Inside the hull of an underwater crawler, one cross wall carries the slurry pump. The hull's sides are 240 mm apart inside, and a support plate lies 250 mm above the floor's top face; the wall is welded to all of them. The pump's axis is on the hull's centreline, 120 mm above the floor. Its rear body, 130 mm in diameter, is slid through from the front until a round back plate of 222 mm seats on the wall. Six M8 × 40 bolts on a 208 mm circle, two of them level with the axis, go in from behind; their threads in the casing begin 14.8 mm ahead of the wall's front face. The pump weighs about 35 kg and its drive torque peaks at 42 N m. The wall stands in silty fresh water, and 50 are needed a year.

I make the wall from 10 mm stainless 304. It won't rust where paint is scraped off by the pump, and it leaves the M8 × 40 bolts 40 − 10 − 14.8 = 15.2 mm of thread in the casing.

The plate is 239.8 mm wide, so it drops between the hull's sides with 0.1 mm a side and welds without packing. Its lower corners are rounded to 10 mm to clear the weld between floor and sides.

The central hole is 134 mm, 2 mm clear round the pump's body. Between it and the 9 mm bolt holes there remain 104 − 4.5 − 67 = 32.5 mm of plate, a broad flat seat for the back plate. The outline and large hole are laser-cut and the bolt holes drilled; nothing needs milling.

The model, in build123d:

```python
"""Bulkhead."""

import math
from build123d import *

PX = (1, 0, 0)
PY = (0, 1, 0)
NY = (0, -1, 0)
PZ = (0, 0, 1)
CUT = Mode.SUBTRACT
STAND = (Align.CENTER, Align.CENTER, Align.MIN)


def sin(degrees):
    return math.sin(math.radians(degrees))


def cos(degrees):
    return math.cos(math.radians(degrees))


CLEAR = {3: 3.4, 4: 4.5, 5: 5.5, 6: 6.6, 8: 9, 10: 11, 12: 13.5, 16: 17.5}  # ISO 273 medium
HULL_X = 126
HULL_Z = (45, 300)
HULL_T = 6
WELD_RELIEF = 10
HULL_IN = HULL_X - HULL_T
FLOOR_T = 5
BULKHEAD_T = 10
PUMP_Z = 170
CASING_BOLTS = 208
ADAPTOR_D = 130


def on(at, z=PZ, x=None):
    """A place whose z axis points along z."""
    return Location(Plane(at, x_dir=x or (PY if abs(z[0]) == 1 else PX), z_dir=z))


def ring_of(count, circle, z=0, start=0):
    """Evenly spaced points on a pitch circle."""
    return [(circle / 2 * cos(start + 360 * k / count), circle / 2 * sin(start + 360 * k / count), z) for k in range(count)]


def bore(points, along, d, length):
    with Locations(*[on(at, along) for at in points]):
        Cylinder(d / 2, length, align=STAND, mode=CUT)


def outline(*corners, plane=Plane.XY):
    """A sketch through corners (x, y), or (x, y, radius) where they are rounded."""
    with BuildSketch(plane) as sketch:
        Polygon(*[corner[:2] for corner in corners], align=None)
        for x, y, *radius in corners:
            if radius:
                fillet(sketch.vertices().sort_by_distance((x, y, 0))[0], radius[0])
    return sketch.sketch


def hull_wall(t, top):
    """A plate that stands across the hull, its z = 0 at the ground."""
    x, low = HULL_IN - 0.1, HULL_Z[0] + FLOOR_T
    extrude(outline((-x, low, WELD_RELIEF), (x, low, WELD_RELIEF), (x, top), (-x, top), plane=Plane.XZ), t)


with BuildPart() as bulkhead:
    hull_wall(BULKHEAD_T, HULL_Z[1])
    bore([(0, 0, PUMP_Z)], NY, ADAPTOR_D + 4, BULKHEAD_T)
    bore([(x, 0, PUMP_Z + y) for x, y, _ in ring_of(6, CASING_BOLTS)], NY, CLEAR[8], BULKHEAD_T)

result = bulkhead.part
```
